The drive electronics of a robot's wrist joint lie open at the back until this part covers them. Datum: joint axis Z, with Z 0 where the side branch's axis X crosses it.

- The housing's rim is 76 mm round, in a plane that crosses Z at 33 and is tilted 15°, highest toward +X.
- Toward +X a 6 mm fillet leads from the housing out to the side branch. It begins right at the rim, and at Z 41.8 it stands out by 0.2 mm.
- A foam seal on the rim is 1.4 mm thick when closed.
- Three posts with M3 threads end at Z 54.5, on a 62 mm circle at 60°, 180° and 300°.
- M3 × 6 screws, heads 5.5 mm wide and 3 mm high, must not stand out.
- A circuit board, 68.4 mm across, lies at Z 30; loops of wire rise to Z 53.
- People lean on it and knock it. A sideways push must not load the posts alone.
- IP54, 0 to 50 °C, light grey.
- 1,800 a year.

At 1,800 a year an injection mould suits a shell with a slanted edge and sunk screws. PC-ABS takes knocks and is coloured through, so scratches don't show another colour beneath.

The wall is 2 mm with 1° of draft, and the top lies at Z 61, which leaves 6 mm over the wires. Each screw sits in a recess 8.4 mm wide and 4 mm deep, so its head ends 1 mm under the top. Below it, 2.5 mm of plastic rests on the post, and 3.5 mm of the screw is left for the thread.

Round the edge runs a bead, 79 mm across. It laps the housing by 1.5 mm with 0.35 mm of play. At +X, where the fillet to the branch begins, a plain round bead would have only 0.13 mm, which the moulding's tolerance can use up. Its inside is therefore eased there by 0.2 mm, over a width of 24 mm. That leaves 0.33 mm of play, and at least 0.8 mm of plastic. With play all round, the posts would carry a sideways push alone until the cap had given by 0.35 mm; only then would the bead meet the metal rim and share the load with them. So the bead has six pointed ribs inside, 0.6 mm high and 60° apart from 30° on, clear of the eased place. They reach 0.25 mm past the rim's edge and are crushed to fit as the cap is screwed down, so the bead shares a push from the start, even on a rim 0.4 mm under size. A push on the first caps must show that the posts stay straight. Inside the bead, a flat face presses on the foam. The top is flat, and its edge is rounded to 2.5 mm all round. Two shallow facets, sloping off by 3 mm toward the flanks, would cut the rounding away for about 24 mm at each flank and leave a plain corner where people lean.

CAD program (build123d, mm):

```python
"""Small cap."""

from dataclasses import dataclass
from math import cos, radians, sin
from build123d import *

CLEAR = {2: 2.4, 3: 3.4, 4: 4.5, 8: 9}
FOAM_GAP = 1.4
BEAD_OUT, BEAD_H = 1.5, 5
SKIRT_LAP, SKIRT_PLAY = 1.5, 0.35  # the bead laps the housing, and takes a push on the cap
SKIRT_EASE, SKIRT_EASE_W = 0.2, 24  # more play where the fillet to the side branch stands out
CRUSH_RIBS, CRUSH_RIB_H = 6, 0.6  # they touch the rim, so that the bead shares a push from the start
CAP_DRAFT, CAP_RECESS_D, CAP_RECESS_DEPTH = 1, 8.4, 4
POST_ANGLES = (60, 180, 300)


@dataclass
class JointSize:
    """The joint's sizes that the cap needs. Its frame: z from the output to the cap, x along the side branch, origin where the two meet."""
    r: float
    top: float
    seam_z: float
    slant: float
    cap_round: float
    cap_wall: float
    post_r: float
    cap_seat: float  # where the posts end


def joint_size(**sizes):
    """The given sizes, and the planes of the rim and of the bead's edge that follow from them."""
    j = JointSize(**sizes)
    j.seam = Plane(Pos(0, 0, j.seam_z) * Rot(0, -j.slant, 0))
    j.hem = Plane(Pos(0, 0, j.seam_z - SKIRT_LAP) * Rot(0, -j.slant, 0))
    return j


SMALL = joint_size(r=38, top=61, seam_z=33, slant=15, cap_round=2.5, cap_wall=2, post_r=31, cap_seat=54.5)


def polar(r, angle, z=0):
    return r * cos(radians(angle)), r * sin(radians(angle)), z


def on_circle(r, angles, z, down=False):
    """Places on a bolt circle; their z axes point out of the work."""
    return [Pos(*polar(r, a, z)) * Rot(180 * down, 0, 0) for a in angles]


def corners(profile):
    """A half section's corners (r, z); a third number chamfers that corner."""
    out = []
    for before, here, after in zip([profile[-1], *profile], profile, [*profile[1:], profile[0]]):
        at = Vector(*here[:2])
        cut = [at + (Vector(*other[:2]) - at).normalized() * here[2] for other in (before, after)] if any(here[2:]) else [at]
        out += [(p.X, p.Y) for p in cut]
    return out


def half_section(profile):
    with BuildSketch(Plane.XZ) as half:
        with BuildLine():
            Polyline(*corners(profile), close=True)
        make_face()
    return half.sketch


@dataclass
class Holes:
    """Like holes: drilled d across and deep; tapped M tap over the length thread, reamed, or flat at the bottom."""
    at: list
    d: float
    deep: float
    tap: float = 0
    thread: float = 0
    pitch: float = 0
    ream: bool = False
    flat: bool = False
    through: bool = False


def drill(*patterns):
    """Cuts hole patterns into the part that is being built."""
    for holes in patterns:
        for d, deep in ((holes.d, holes.deep * (holes.deep > holes.thread)), (holes.tap, holes.thread)):
            if d and deep:
                with Locations(*holes.at):
                    Cylinder(d / 2, deep, align=(Align.CENTER, Align.CENTER, Align.MAX), mode=Mode.SUBTRACT)


def cap_dome(j, wall):
    """The cap's drafted drum with its rounded edge, made smaller by wall."""
    taper = sin(radians(CAP_DRAFT))
    with BuildPart() as dome:
        revolve(half_section([(0, 0), (j.r - wall + taper * j.seam_z, 0), (j.r - wall - taper * (j.top - j.seam_z), j.top - wall),
                              (0, j.top - wall)]), Axis.Z)
        fillet(dome.faces().sort_by(Axis.Z)[-1].edges(), max(j.cap_round - wall, 1))
        with Locations(*on_circle(j.post_r, POST_ANGLES, j.cap_seat if wall else j.top - CAP_RECESS_DEPTH)):  # screw recesses
            r = CAP_RECESS_D / 2 + 0.8 * wall
            Cone(r, r + 0.5, 10, align=(Align.CENTER, Align.CENTER, Align.MIN), mode=Mode.SUBTRACT)
    return dome.part


def cap_outside(j):
    with BuildPart() as bead:
        with BuildSketch(Plane(Pos(0, 0, -1) * j.hem.location)):
            Ellipse((j.r + BEAD_OUT) / cos(radians(j.slant)), j.r + BEAD_OUT)
        extrude(amount=BEAD_H + 1, dir=(0, 0, 1))
        fillet(bead.faces().filter_by(GeomType.PLANE).sort_by(Axis.Z)[-1].edges(), 2.2)
    with BuildPart() as outside:
        add(cap_dome(j, 0))
        add(bead.part)
        split(bisect_by=j.hem, keep=Keep.TOP)
    return outside.part


def cap_room(j):
    with BuildPart() as room:
        Cylinder(j.r + SKIRT_PLAY, j.top, align=(Align.CENTER, Align.CENTER, Align.MIN))
        with BuildSketch():  # eased toward the side branch
            Circle(j.r + SKIRT_PLAY + SKIRT_EASE)
            Rectangle(2 * j.r, SKIRT_EASE_W, align=(Align.MIN, Align.CENTER), mode=Mode.INTERSECT)
        extrude(amount=j.top)
        tip = j.r + SKIRT_PLAY - CRUSH_RIB_H
        with BuildSketch(), PolarLocations(0, CRUSH_RIBS, start_angle=30):  # pointed ribs, left standing in the bead
            Polygon((tip, 0), (tip + 1, -1), (tip + 1, 1), align=None)
        extrude(amount=j.top, mode=Mode.SUBTRACT)
        split(bisect_by=j.seam.offset(FOAM_GAP), keep=Keep.BOTTOM)
        add(cap_dome(j, j.cap_wall))
    return room.part


def cap_holes(j):
    return Holes(on_circle(j.post_r, POST_ANGLES, j.top - CAP_RECESS_DEPTH), CLEAR[3], j.top - CAP_RECESS_DEPTH - j.cap_seat)


j = SMALL

with BuildPart() as piece:
    add(cap_outside(j))
    add(cap_room(j), mode=Mode.SUBTRACT)
    drill(cap_holes(j))

result = piece.part
```
